- Purpose: lines the rear mouth of a hollow robot wrist and gives a shaft seal something to run on.
- Datum: the tilt axis, x = 0, with x forward along the passage.
- It is held in the cast aluminium body's rear wall, which has an H7 bore of 55 mm from x 2 to x 8.
- A seal, 55 x 63 x 5, lies at x 16 to 21. It turns with a gear wheel at up to 720°/s; this part stands still.
- The wheel begins at x 11.25. Ahead of the seal its bore is 57, with a shoulder at x 23.5.
- The passage must stay 50 mm clear. Air tubes and a cable bend over its rear edge as the wrist tilts.
- Grease outside, dust inside. 3,000 a year.

Only 2.5 mm of wall is left between the 50 mm passage and the 55 mm seal lip. The lip rubs at 12.6 rad/s × 27.5 mm = 0.35 m/s, and dust would soon groove bare aluminium. I turn the liner from tempered 42CrMo4 hollow bar, have it nitrided and then grind the seal's track. Tempered bar alone has about 30 HRC, and a track that dust reaches needs 55 HRC. The ground track keeps 0.3 mm of case and 600 HV, which is 55 HRC. All sizes hold after nitriding, since it makes the pressed end grow by about 0.02 mm.

The rear end is 0.07 mm over the 55 mm bore and is pressed in from the front. A 58 mm collar, 2 mm wide, stops against the wall, so the press sets the length without a gauge, and it ends 1.25 mm short of the wheel.

The track runs on to x 22.5. That carries it past the seal and leaves 1 mm to the wheel's shoulder. A chamfer at this end leads the lip on. At the rear the liner stands 1 mm out of the wall with a 2 mm radius inside, so the lines bend over smooth steel and not over the casting's edge. It is blackened against rust.

The model, in build123d:

```python
"""Wrist liner. The rounded mouth of the hollow wrist. It stands still in the tilting body, and the bevel wheel's seal runs on it.
The brief's x is z here, from the same zero."""

import math
from build123d import *

PASSAGE = 50  # clear bore for the air tubes and the cable
LEAD = 0.5  # lead-in chamfer
NOSE_D = 55
NOSE_X1 = 8
LINER_X1 = 22.5


def bends(points):
    """For each corner (x, y, radius): where its arc starts, its middle, where it ends, and the radius (positive to the left)."""
    out = []
    for before, here, after in zip(points[-1:] + points[:-1], points, points[1:] + points[:1]):
        p, r = Vector(here[:2]), here[2] if len(here) > 2 else 0
        u, v = (Vector(before[:2]) - p).normalized(), (Vector(after[:2]) - p).normalized()
        half = math.radians(u.get_angle(v)) / 2
        out.append((p + u * (r / math.tan(half)), p + (u + v).normalized() * (r / math.sin(half) - r), p + v * (r / math.tan(half)), math.copysign(r, v.cross(u).Z)) if r else (p, p, p, 0))
    return out


def outline(points, on=Plane.XY):
    """A sketch through corners (x, y) or (x, y, radius)."""
    arcs, edges = bends(list(points)), []
    for (a, m, b, r), following in zip(arcs, arcs[1:] + arcs[:1]):
        edges += [Edge.make_three_point_arc(a, m, b)] if r else []
        edges += [Edge.make_line(b, following[0])] if (following[0] - b).length > 1e-5 else []
    return on * Face(Wire(edges))


def spun(profile, on=Plane.XY, mode=Mode.ADD):
    """A profile of (radius, height) or (radius, height, fillet), revolved about the plane's normal."""
    revolve(outline(profile, Plane(on.origin, x_dir=on.x_dir, z_dir=-on.y_dir)), Axis(on.origin, on.z_dir), mode=mode)


def chamfered(steps):
    """A turned profile from (diameter, z) or (diameter, z, chamfer)."""
    points, out = [Vector(s[0] / 2, s[1]) for s in steps], []
    for k, (p, step) in enumerate(zip(points, steps)):
        out += [p + (points[(k + way) % len(points)] - p).normalized() * step[2] for way in (-1, 1)] if len(step) > 2 else [p]
    return [(round(p.X, 4), round(p.Y, 4)) for p in out]


# Finished sizes: the liner is nitrided, and then the seal's track is ground, with 600 HV left on it
LINER_SEAT, LINER_COLLAR_X = NOSE_D + 0.07, NOSE_X1 + 2
LINER_PROFILE = [(PASSAGE / 2, 1, 2), *chamfered([(PASSAGE, 1), (LINER_SEAT, 1, 0.3), (LINER_SEAT, NOSE_X1), (58, NOSE_X1), (58, LINER_COLLAR_X), (NOSE_D, LINER_COLLAR_X), (NOSE_D, LINER_X1, 1), (PASSAGE, LINER_X1, LEAD)])[1:]]

with BuildPart() as liner:
    spun(LINER_PROFILE)

result = liner.part
```
